This is the output of a servo: last wheel and shaft. Heights in mm from the wheel's underside.

Driver: 10 teeth, module 0.5, 25°, addendum 0.9 module, shift +0.3, centres 11, height 0 to 5.4. Its own wheel, radius 7.44, sweeps from 5.4 to 7.7. The case wall is at radius 9.1.

Bearings 6 x 10 x 3: the lower, at 0 to 3, has its inner ring on a fixed post; the upper, at 8 to 11, has its outer ring in the cover. A potentiometer shaft, 3 mm with flats 2.0 apart on its last 3 mm, comes up the middle to 5.9 and must follow without play or thrust.

Horn: 25-tooth spline, 5.9 across, tip at 16.3, 2.6 tapping screw. The cover ends at 12.1. Fixed stops, from radius 5.3 outward and height 5.4 upward, must be met 94° each way.

Load: 0.64 N m, with 64 N sideways on the horn. 300,000 a year.

Wheel, stop lug and spline are one moulding in PA6-GF30, so no joint between them can slip. At the spline's 5.5 mm root, with the screw hole through it, 0.64 N m gives about 20 MPa of shear.

The wheel has 34 teeth on a 4.9 mm face. The driver's wheel sweeps just above it and leaves a radius of 3.56 mm, so the hub is 6.6 mm across. The lower bearing sits in a recess under the wheel, its outer ring pressed by 0.01 mm. The upper one slides on a 5.99 mm journal, with 0.15 mm of end play.

The slot for the potentiometer is 2.2 mm wide, with four crush ribs 1.9 mm apart that bite 0.05 mm into each flat. It leaves 0.5 mm beyond the shaft's tip, so the gear never presses on its end.

The lug is 2.4 mm wide and reaches 7.3 mm out, overlapping the stops by 2 mm. The horn's screw cuts its thread in a 2.1 mm hole, 8 mm deep.

CAD program (FreeCAD, mm):

```python
"""Output gear."""

import math
import FreeCAD as App
import Part
from FreeCAD import Vector

DRAFT, SHORT_DRAFT = 0.5, 1.0
ROOT_R = 0.3
LEAD_IN = 0.25
STAGE_4 = (0.5, 10, 34, 25)
ADDENDUM, DEDENDUM = 0.9, 1.15  # x module: short teeth, whose tips keep a land
SHIFT = 0.3  # plus on pinions, minus on wheels
BACKLASH = 0.04  # x module, off each tooth
ROOT_ROUND = 0.27  # x module, the depth of the rounded root
WHEEL_GAP = 0.5
FACE_1 = 1.0
FACE_2 = 1.8
FACE_4 = 4.9
GEAR_1_Z = 24.0  # from the case's base, like the heights down to OUTPUT_Z, UPPER_BEARING_Z and SPLINE_TOP; the part itself is built from the wheel's underside, at OUTPUT_Z
GEAR_2_Z = GEAR_1_Z + FACE_1 + WHEEL_GAP
GEAR_3_Z = GEAR_2_Z + FACE_2 + WHEEL_GAP
OUTPUT_Z = GEAR_3_Z
BEARING_BORE = 6
BEARING_D = 10
BEARING_W = 3
OUTER_RING_BORE = 8.8
SEAT_D, JOURNAL_D = BEARING_D - 0.01, BEARING_BORE - 0.01  # outer rings are lightly pressed, inner rings slide on
UPPER_BEARING_Z = 35.8
SHAFT_PLAY = 0.15
SPLINE_TEETH, SPLINE_D, SPLINE_ROOT_D, SPLINE_L, SPLINE_TOP = 25, 5.9, 5.5, 3.7, 44.1  # 25T servo spline
HORN_HOLE_D, HORN_HOLE_DEPTH = 2.1, 8.0  # pilot for the horn's 2.6 tapping screw
HUB_D = 6.6
SLOT_Z, SLOT_W, SLOT_L, SLOT_DEPTH, SLOT_LEAD_IN = 3.5, 2.2, 3.4, 2.9, 0.3  # for the potentiometer's flats
CRUSH_RIB_D, CRUSH_RIB_PITCH, CRUSH = 0.4, 1.5, 0.05  # two ribs bite into each flat, so that the sensor has no play
LUG_W = 2.4
LUG_REACH = 7.3
LUG_H = 2.3
POT_FLATS = 2.0


def slope(degrees):
    return math.tan(math.radians(degrees))


def post(d, height, z, angle=SHORT_DRAFT):
    """A drafted boss or hole, d across at its root; it hangs down if the height is negative."""
    tip = d / 2 - abs(height) * slope(angle)
    if height > 0:
        return Part.makeCone(d / 2, tip, height, Vector(0, 0, z))
    return Part.makeCone(tip, d / 2, -height, Vector(0, 0, z + height))


def lead_in(d, z, down=True, size=LEAD_IN):
    """A chamfer at the mouth of a hole that runs down, or up, from here."""
    if down:
        return Part.makeCone(d / 2 - size, d / 2 + size, 2 * size, Vector(0, 0, z - 2 * size))
    return Part.makeCone(d / 2 + size, d / 2 - size, 2 * size, Vector(0, 0, z))


def bearing_seat(shape, relief):
    """The seat of a bearing's outer ring, which runs up from here; its shoulder stands clear of the shield and the inner ring."""
    shape = shape.cut(Part.makeCylinder(SEAT_D / 2, BEARING_W))
    shape = shape.cut(Part.makeCylinder(OUTER_RING_BORE / 2, BEARING_W + relief))
    return shape.cut(lead_in(BEARING_D, 0, down=False))


def rims(shape, z, *diameters):
    """The circles at height z that have about these diameters."""
    return [e for e in shape.Edges if isinstance(e.Curve, Part.Circle) and e.isClosed() and abs(e.Curve.Center.z - z) < 0.01 and any(abs(2 * e.Curve.Radius - d) < 0.3 for d in diameters)]


def polar(r, angle, z=0):
    return Vector(r * math.cos(angle), r * math.sin(angle), z)


def polygon(points):
    """A flat face with these corners."""
    return Part.Face(Part.makePolygon(points + points[:1]))


def turned(*points):
    """A solid of revolution about the z axis, from the (radius, height) corners of its profile."""
    return polygon([Vector(r, 0, z) for r, z in points]).revolve(Vector(0, 0, 0), Vector(0, 0, 1), 360)


def tapered_block(width, length, height, corner, angle):
    """A block that stands on its corner point's level and narrows upwards on all four sides."""
    wires = []
    for rise in (0, height):
        inset = rise * slope(angle)
        x1, x2 = corner.x + inset, corner.x + width - inset
        y1, y2 = corner.y + inset, corner.y + length - inset
        z = corner.z + rise
        wires.append(Part.makePolygon([Vector(x1, y1, z), Vector(x2, y1, z), Vector(x2, y2, z), Vector(x1, y2, z), Vector(x1, y1, z)]))
    return Part.makeLoft(wires, True, True)


def teeth(module, count, pressure_angle, shift, z, backlash=BACKLASH, dedendum=DEDENDUM):
    """An involute spur gear's section at height z, with a tooth on +x."""
    alpha = math.radians(pressure_angle)
    pitch_r = module * count / 2
    base_r, tip_r, root_r = pitch_r * math.cos(alpha), pitch_r + module * (ADDENDUM + shift), pitch_r - module * (dedendum - shift)
    foot_r = root_r + ROOT_ROUND * module
    start_r = max(base_r, foot_r)

    def half(r):
        roll = math.acos(min(base_r / r, 1))
        return (math.pi / 2 + 2 * shift * math.tan(alpha) - backlash) / count + math.tan(alpha) - alpha - math.tan(roll) + roll

    radii = [start_r + (tip_r - start_r) * f for f in (0, 0.2, 0.55, 1)]
    step = 2 * math.pi / count

    def flank(mid, side):
        """One side of a tooth, from its foot to its tip."""
        edges = []
        if foot_r < base_r:
            angle = mid + side * half(base_r)
            edges.append(Part.LineSegment(polar(foot_r, angle, z), polar(base_r, angle, z)).toShape())
        curve = Part.BSplineCurve()
        curve.interpolate([polar(r, mid + side * half(r), z) for r in radii])
        return edges + [curve.toShape()]

    edges = []
    for k in range(count):
        mid = k * step
        edges += flank(mid, -1)
        edges.append(Part.Arc(polar(tip_r, mid - half(tip_r), z), polar(tip_r, mid, z), polar(tip_r, mid + half(tip_r), z)).toShape())
        edges += reversed(flank(mid, 1))
        edges.append(Part.Arc(polar(foot_r, mid + half(start_r), z), polar(root_r, mid + step / 2, z), polar(foot_r, mid + step - half(start_r), z)).toShape())
    return Part.Face(Part.Wire(edges))


def wheel_teeth(stage, z=0, **form):
    return teeth(stage[0], stage[2], stage[3], -SHIFT, z, **form)


shoulder, top = UPPER_BEARING_Z - SHAFT_PLAY - OUTPUT_Z, SPLINE_TOP - OUTPUT_Z
tooth = 2 * math.pi / SPLINE_TEETH

# Spline
spline = polygon([polar(d / 2, (k + f) * tooth, top - SPLINE_L) for k in range(SPLINE_TEETH)
                  for d, f in ((SPLINE_D, -0.14), (SPLINE_D, 0.14), (SPLINE_ROOT_D, 0.44), (SPLINE_ROOT_D, 0.56))])
spline = spline.extrude(Vector(0, 0, SPLINE_L))
spline = spline.cut(turned((SPLINE_ROOT_D / 2 + 0.05, top), (SPLINE_D, top - SPLINE_D + SPLINE_ROOT_D / 2 + 0.05), (SPLINE_D, top)))

# Wheel, hub, journal and stop lug
wheel = wheel_teeth(STAGE_4).extrude(Vector(0, 0, FACE_4))
hub = turned((0, FACE_4), (HUB_D / 2 + 0.02, FACE_4), (HUB_D / 2, shoulder), (JOURNAL_D / 2, shoulder), (JOURNAL_D / 2, top - SPLINE_L - LEAD_IN),
             (SPLINE_D / 2 + 0.01, top - SPLINE_L), (0, top - SPLINE_L))
gear = wheel.fuse(hub).fuse(spline).removeSplitter()
gear = gear.makeFillet(ROOT_R, rims(gear, FACE_4, HUB_D))
lug = tapered_block(LUG_W, LUG_REACH, LUG_H, Vector(-LUG_W / 2, 0, FACE_4), DRAFT)
gear = gear.fuse(lug).removeSplitter()

# Lower bearing's seat, and the slot with its crush ribs and lead-in
gear = bearing_seat(gear, SLOT_Z - BEARING_W)
slot = Part.makeBox(SLOT_W, SLOT_L, SLOT_DEPTH, Vector(-SLOT_W / 2, -SLOT_L / 2, SLOT_Z))
slot = slot.makeFillet(ROOT_R, [e for e in slot.Edges if e.BoundBox.ZLength > SLOT_DEPTH / 2])
rib_x, rib_y = (POT_FLATS - 2 * CRUSH + CRUSH_RIB_D) / 2, CRUSH_RIB_PITCH / 2
for x in (-rib_x, rib_x):
    for y in (-rib_y, rib_y):
        slot = slot.cut(Part.makeCylinder(CRUSH_RIB_D / 2, SLOT_DEPTH, Vector(x, y, SLOT_Z)))
gear = gear.cut(slot)
mouth_w, mouth_l = SLOT_W + 2 * SLOT_LEAD_IN, SLOT_L + 2 * SLOT_LEAD_IN
gear = gear.cut(tapered_block(mouth_w, mouth_l, 2 * SLOT_LEAD_IN, Vector(-mouth_w / 2, -mouth_l / 2, SLOT_Z), 45))
gear = gear.cut(post(HORN_HOLE_D, -HORN_HOLE_DEPTH, top, DRAFT))
gear = gear.cut(lead_in(HORN_HOLE_D, top, size=0.1))

result = gear
Part.show(result)
```
